A floor tug needs a removable top cover, 200 a year, that lies flush in a 992 by 392 mm opening on a steel frame 3 mm below the surface. From the opening's centre, x lengthways, two 76 mm pin flanges stand through it at x = ±235; M8 roller screws pass at x = −488, 0 and 488, y = ±187; a fitter's key must reach M8 jack screws at x = ±396; and the frame has M4 threads at (±245, ±187), (±151, 0) and (±485, 0). Carts pass 29 mm above it and never rest on it, but the rollers' side forces go through their clamped joints into the frame.

With no cart weight on it, the cover only has to stay flat over the frame's openings and bear the clamping of six roller screws. Steel sheet of 3 mm does both and fills the step exactly. It is laser cut, countersunk and powder coated.

The plate is 991 by 391 mm, which leaves 0.5 mm all round for paint and for lifting it out. The flange holes are 77 mm, 0.5 mm clear of each flange. Eight M4 screws sit flush: their countersinks are 2.2 mm deep, so the sheet keeps a land below them. Two 30 mm holes at x = ±387 span 372 to 402 mm and so uncover the jack screws without taking the deck off. The end roller holes leave only 3 mm to the edge; the frame below, not this strip, takes their load.

CAD program (CadQuery, mm):

```python
"""Deck."""

import cadquery as cq

HALF_W = 200
WALL_T = 4
SHEET_T = 3
INNER = HALF_W - WALL_T
DECK_X = 496
SEAM = 1  # the plate's play in the opening, half of it on each side
SERVICE_X, SERVICE_D = 387, 30
DECK_SCREWS = [(s * x, y) for s in (-1, 1) for x, y in ((245, -187), (245, 187), (151, 0), (485, 0))]
ROLLERS = [(x, y) for x in (-488, 0, 488) for y in (-187, 187)]
PIN_X = 235
FLANGE_D = 76
CLEAR = {3: 3.4, 4: 4.5, 5: 5.5, 6: 6.6, 8: 9}  # ISO 273 clearance holes
SINK = 2.24  # ISO 10642 head, in diameters


def countersunk(plate, points, m):
    top = plate.faces(">Z").workplane(origin=(0, 0, 0))
    return top.pushPoints(points).cskHole(CLEAR[m], SINK * m, 90)


deck = (
    cq.Workplane("XY")
    .rect(2 * DECK_X - SEAM, 2 * INNER - SEAM)
    .extrude(-SHEET_T)
    .edges("|Z")
    .fillet(2)
    .faces(">Z")
    .workplane(origin=(0, 0, 0))
    .pushPoints([(-PIN_X, 0), (PIN_X, 0)])
    .hole(FLANGE_D + 1)
    .faces(">Z")
    .workplane(origin=(0, 0, 0))
    .pushPoints([(-SERVICE_X, 0), (SERVICE_X, 0)])
    .hole(SERVICE_D)
    .faces(">Z")
    .workplane(origin=(0, 0, 0))
    .pushPoints(ROLLERS)
    .hole(CLEAR[8])
)
deck = countersunk(deck, DECK_SCREWS, 4)

result = deck
```
